- Stops a reagent drawer after 240 mm of travel, and lets it come right out when a finger presses the hook down.
- Datum: the drawer block's top face (z = 0), its rear end (y = 0, forward positive) and its middle.
- The drawer leaves through an opening in a 1.5 mm sheet wall. The opening's upper edge is at z = 17. At full travel the wall's inside face stands at y = 87.5.
- Behind that wall a lid covers the drawer, with its underside at z = 20.
- The block is 38 mm wide on top. Tubes occupy it from y = 105.5 forward. Two M3 threads, 9 mm deep, lie on its middle line at y = 10 and 24.
- Pushing the drawer back in must need no finger on the hook.
- The operator may pull with 30 N against the stop.
- Kept at 4 to 8 °C, damp, wiped with ethanol.
- Make 300 a year.

A springy strip with a barb does both jobs in one piece. The barb's upright face stands at y = 87.5 and its top at 19.5 mm: 2.5 mm behind the wall's edge, and 0.5 mm under the lid. A hard pull tips the barb upward, deeper behind the edge, until the lid stops it. Its rear slopes at about 28 degrees, so the edge presses it down as the drawer returns.

The strip is 3 mm thick, 8 wide and stands 7 mm above the block. In front of the barb a 16 mm tab reaches out through the opening for the finger. By estimate 2 N lowers the barb 3 mm; at the root that is 2 x 67 / 12 = 11 MPa, which acetal bears many times over. A 30 N pull gives 30 x 9.75 / 12 = 24 MPa without the lid's help.

It is one flat profile, milled from acetal plate. The inside corners have a 2.5 mm radius, for a 5 mm cutter and less stress. Two M3 screws hold the thick foot.

The part in OpenSCAD (millimetres):

```openscad
// Drawer hook. Here y runs rearward, and the block's rear end is at y = 130
// (so y = 130 less the brief's y); z = 0 is the block's top, x = 0 its middle.

$fn = 96;

SKIN = 1.5;
COLD = [-391, -243, 91, 600];
COOLER = [-291, 290];
RACK_OUT = 240;
HOOK_SCREWS = [[0, 106], [0, 120]];
eps = 0.01;

barb = COLD[2] + SKIN - COOLER[1] + RACK_OUT;

module bore(d, z0, z1, points = [[0, 0]]) {
    for (p = points)
        translate([p[0], p[1], z0 - eps])
            cylinder(d = d, h = z1 - z0 + 2 * eps);
}

module side() {
    // rounds the inner corners only
    offset(r = -2.5) offset(delta = 2.5)
        polygon([
            [barb - 16, 7], [100, 7], [100, 0], [126, 0], [126, 10],
            [barb + 22, 10], [barb + 4, 19.5], [barb, 19.5], [barb, 10],
            [barb - 16, 10]
        ]);
}

difference() {
    rotate([90, 0, 90])
        linear_extrude(height = 8, center = true)
            side();
    bore(3.4, 0, 10, HOOK_SCREWS);
}
```
